This part carries one of three heated lids in a PCR instrument: a motor's nut lowers it 14.5 mm, and four springs beneath it press a 105 °C plate on the tube caps with up to 98 N, while a head above reads 32 tubes through 4.5 mm holes at 9 mm pitch, 8 by 4. From the tube block's centre and the plane where the springs bear, the springs and their 4 mm shoulder screws stand at 76 × 36 mm, a skirt's M3 screws at 72 × 64 mm and two M3 stop screws 41.5 mm to either side; the 10.2 mm nut is 52 mm back, with M3 screws 8 mm before and behind, and a vertical ball carriage has its face 71 mm back, with M3 threads at 20 × 20 mm centred 36.25 mm up. The head passes 9 mm above that plane, up to 30 mm back, lids repeat every 98 mm, wires rise behind the skirt from 21 mm right of centre, and 3,600 are needed yearly.

The springs push up 52 mm ahead of the nut, so the carrier works in bending, and whatever it gives is lost from the force on the caps. I make it of 4 mm steel, because 3 mm would bend (4/3)³ = 2.4 times as far. The moment is 98 × 52 = 5,100 N·mm. Beside the nut's hole 49.6 mm of width remains, or 49.6 × 4² / 6 = 132 mm³, which gives about 39 MPa.

One laser-cut blank with one bend joins the flat frame over the tubes to an upright for the ball carriage. It is then drilled, tapped and zinc plated, as the cut edges would rust.

The 70 × 34 mm window leaves at least 1 mm beyond the edges of the outer light holes. The frame is 94 mm wide, so neighbouring lids stay 4 mm apart. The neck behind it is 60 mm wide and sits 10 mm to the left, which leaves the right side free for the wires.

The model, in build123d:

```python
"""Lid carrier, drawn raised, in the instrument's coordinates: the tube block's centre is at x = 0, y = 70, the springs bear at z = 254, and +Y is back."""

from types import SimpleNamespace
from build123d import *

Y = Vector(0, 1, 0)
Z = Vector(0, 0, 1)
SIDES = (-1, 1)
CUT = Mode.SUBTRACT
ALU = 4
SPREADER_TOP = 200
BLOCK_Y = 70
PELTIER = (40, 40, 3.5)
PAD_T = 0.25
BLOCK_Z = SPREADER_TOP + PELTIER[2] + 2 * PAD_T
PITCH, COLUMNS, ROWS = 9, 8, 4  # 0.2 mL strips of eight, at the 9 mm pitch of SBS ware
TUBE_L = 21.5  # the standard tube of 21 with its cap; the lid takes 21 to 22.5
CAPS = BLOCK_Z + 2 + TUBE_L
LIFT = 10.5
PRESS = 4
SKIRT = (94, 56)
SKIRT_WALL = 2
SKIRT_LUGS = (72, 64)
LID_PLATE = (83, 45, 4)
POSTS = (76, 36)
SHOULDER = 16
CARRIER_T = 4
PLATE_Z = CAPS + LIFT
CARRIER_TOP = PLATE_Z + LID_PLATE[2] + SHOULDER
LID_SCREW_Y = 122
WEB_Y = 154
WEB_T = 4
WEB_TOP = 335
LID_RAIL_Z = 283
RAIL_H, RAIL_PITCH, SLIDER_L, BUFFER_D = 13, 25, 45.4, 8  # miniature rail 12 with the long carriage
SLIDER_STEEL = 32.4  # the carriage's steel block between its plastic end caps, which the switches sense
TRIP = 1  # the switches of drawers and lids make this far from the end of travel
NEMA17 = (42.3, 31)


def seat(at, up=Z, along=None):
    return Location(Plane(at, x_dir=along, z_dir=up))


def grid(place, wide, long, z=0):
    return [place * Pos(a * wide / 2, b * long / 2, z) for a in SIDES for b in SIDES]


def turned(place):
    return place * Rot(180, 0, 0)


def guide(place, length, travel, drawn, buffer_side, switches):
    """A ball rail along x of place, with its screws, the buffers at both ends of its travel, and its switches."""
    count = (length - 10) // RAIL_PITCH + 1
    switches = [place * Pos(x, y) * Rot(0, 0, a) for x, y, a in switches]
    return SimpleNamespace(rail=place, slider=place * Pos(drawn, 0, 0), switches=switches, switch_screws=[p * Pos(3, 0, 8) for p in switches],
                           screws=[place * Pos((k - (count - 1) / 2) * RAIL_PITCH, 0, 3.5) for k in range(count)],
                           buffers=[place * Pos(s * (travel + SLIDER_L + BUFFER_D) / 2, buffer_side * 10.5) for s in SIDES])


def drive(place, frame, plate, nut_at=0, wall=0, spin=0):
    """A motor on a plate, with its screws, and its nut, whose tapped flange takes two screws that come through a wall."""
    nut = place * Pos(0, 0, nut_at)
    return SimpleNamespace(motor=place * Rot(0, 0, spin), screws=grid(place, frame[1], frame[1], plate), nut=nut, nut_screws=[nut * Pos(s * 8, 0, wall) for s in SIDES])


LID_GUIDE = guide(seat((0, WEB_Y, LID_RAIL_Z), -Y, -Z), 75, LIFT + PRESS, -(LIFT + PRESS) / 2, -1, [(TRIP - (LIFT + PRESS + SLIDER_STEEL) / 2, 24.5, 90)])
LID_DRIVE = drive(seat((0, LID_SCREW_Y, WEB_TOP), -Z, Y), NEMA17, WEB_T, WEB_TOP - CARRIER_TOP, CARRIER_T)
POST_SCREWS = grid(Pos(0, BLOCK_Y, CARRIER_TOP), *POSTS)
STOP_SCREWS = [Pos(s * LID_PLATE[0] / 2, BLOCK_Y, CARRIER_TOP) for s in SIDES]
SKIRT_SEAT = Pos(0, BLOCK_Y, CARRIER_TOP - CARRIER_T)
SKIRT_SCREWS = grid(turned(SKIRT_SEAT), *SKIRT_LUGS, SKIRT_WALL)


def drill(seats, d, depth):
    with Locations(*seats):
        Cylinder(d / 2, depth, align=(Align.CENTER, Align.CENTER, Align.MAX), mode=CUT)


def drill_nut(motor):
    drill([turned(motor.nut)], 10.4, ALU)
    drill(motor.nut_screws, 3.4, ALU)


def slider_screws(rail, plate):
    return grid(rail.slider, 20, 20, RAIL_H + plate)


def angle(corner, out, up, width, root, leg, t, r=None):
    """Bent sheet: root runs along out to the outside corner, and leg rises from there along up."""
    r = r or t
    with BuildPart() as bent:
        with BuildSketch(Plane(corner, x_dir=out, z_dir=out.cross(up))) as section:
            Polygon((-root, 0), (0, 0), (0, leg), (-t, leg), (-t, t), (-root, t), align=None)
            fillet(section.vertices().sort_by_distance((0, 0, 0))[0], r + t)
            fillet(section.vertices().sort_by_distance((-t, t, 0))[0], r)
        extrude(amount=width / 2, both=True)
    return bent.part


z = CARRIER_TOP - CARRIER_T
with BuildPart() as carrier:
    with BuildSketch(Plane.XY.offset(z)):
        with Locations((0, BLOCK_Y)):
            RectangleRounded(SKIRT[0], SKIRT_LUGS[1] + 10, 4)
            RectangleRounded(COLUMNS * PITCH - 2, ROWS * PITCH - 2, 4, mode=CUT)
    extrude(amount=CARRIER_T)
    add(angle((-10, WEB_Y - RAIL_H, z), Y, Z, 60, 42, 53, CARRIER_T))  # the wires pass on its right
    drill(POST_SCREWS, 4.5, CARRIER_T)
    drill(SKIRT_SCREWS + STOP_SCREWS, 3, SKIRT_WALL + CARRIER_T)
    drill_nut(LID_DRIVE)
    drill(slider_screws(LID_GUIDE, CARRIER_T), 3.4, CARRIER_T)

result = carrier.part
```
